In a robot that bows at the waist, two upright 4 mm steel cheeks swing about the bow axis, and this piece joins them at the top and carries the torso; the yearly need is 120. Measured from the bow axis (x sideways, y back, z up), the cheeks' inner faces stand at x = ±37, their top edges run from y = -20 to 28 at z = 84, and the torso's foot lies on that level with M6 screws at x = ±20, y = -9 and 19, reaching 6 mm below it. The worst load is 100 N down on the robot's hands, 255 mm ahead of the axis, and cables up to 5 mm thick climb behind at y = 38.

The torso hangs on four screws here, so the plate must give them thread and span the cheeks without flexing. A lean on the hands acts 260 mm ahead of the screws' middle: 26 N m. Over their 28 mm pitch that pulls the rear pair with 930 N, or 465 N each.

Each rear screw sits 17 mm from its cheek: 465 x 17 = 7.9 N m. On half the plate's depth, less the hole, 6 mm of steel sees about 73 MPa. It also holds six full millimetres of M6 thread, so no nuts are needed underneath.

The outline is a plain 74 x 48 mm rectangle, laser-cut from mild steel and welded between the cheeks with its top flush. Its back edge at y = 28 matches theirs and leaves the cables free. The four holes are tapped before welding.

The part in OpenSCAD (millimetres):

```openscad
// Rocker top. Welded between the cheeks, and tapped for the torso frame. Here z = 0 is its underside, 78 above the bow axis.

$fn = 96;

THICK = 4;
HEAVY = 6;
ROCKER_X = 41;
ROCKER_Y = [-20, 28];
PIN_X = ROCKER_X - THICK;                   // inner face of each cheek
FRAME_HOLES = [for (x = [-20, 20], y = [-9, 19]) [x, y]];

linear_extrude(HEAVY)
    difference() {
        translate([-PIN_X, ROCKER_Y[0]])
            square([2 * PIN_X, ROCKER_Y[1] - ROCKER_Y[0]]);
        for (p = FRAME_HOLES)
            translate(p)
                circle(3);
    }
```
